In a hydraulic pump's pressure limiter, two nested springs push toward an M6 adjusting screw, and we need the piece between them, which passes on the force and keeps oil from leaking out along the screw. It slides in a smooth blind bore of 16.5 mm, entered from the open end; measured from the flat closed end, the screw's flat 4.8 mm tip reaches in by 0 to 5.5 mm on the axis, and the unloaded springs (16 mm outside with 3.2 mm wire, 8.6 mm outside with 1.7 mm wire) end 5.9 mm away and must not hang loose when the screw is backed out. They press with up to 134 N/mm x 7.6 mm = 1,020 N, the mineral oil on their side reaches 2 bar at -20 to 90 °C, and 6,000 pieces are needed a year.

A short disc with one O-ring does both jobs. Under the screw's tip it bears (1,020 N + 214 mm² x 0.2 MPa) / 18.1 mm² = 59 MPa, so I turn it from free-cutting steel bar and leave it unhardened.

At 16.4 mm diameter it has 0.05 mm of clearance a side and slides freely. It is 6 mm thick, just more than the 5.9 mm behind the unloaded springs, so they have no slack with the screw backed out.

A 2 mm wide groove sits between two 2 mm lands. Its 14.1 mm floor leaves 1.2 mm to the bore, which squeezes a 1.5 mm O-ring by 20 %. The outer spring's mean circle is 16 - 3.2 = 12.8 mm, inside that floor, so its force goes mainly into the solid core and does not bend the land.

The spring side is flat, since the bore already guides the outer spring. The screw side enters the bore first and has a 0.8 mm chamfer.

The part in CadQuery (millimetres):

```python
"""Cutoff disc; z = 0 is its spring side, and z points toward the bore's closed end."""

import cadquery as cq

CUTOFF_Z = 16
DISC_T = 6
DISC_GROOVE = 2
CUTOFF = dict(x=0, z=CUTOFF_Z, thread=(22, 1, 13.5, 1.5), floor=55, hexagon=28, length=36,
              bore=16.5, seat=19.5, spigot=5, spring=44.3, screw=16, turns=(-4.2, 1.3))  # of these, the disc uses only the bore


def turned(*outline):
    """A solid of revolution about z, from (radius, z) corners."""
    return cq.Workplane("XZ").polyline(outline).close().revolve(360, (0, 0, 0), (0, 1, 0))


stage = CUTOFF

r, root, land = stage["bore"] / 2 - 0.05, stage["bore"] / 2 - 1.2, (DISC_T - DISC_GROOVE) / 2

result = turned((0, 0), (r, 0), (r, land), (root, land), (root, DISC_T - land), (r, DISC_T - land), (r, DISC_T - 0.8),
                (r - 0.8, DISC_T), (0, DISC_T))
```
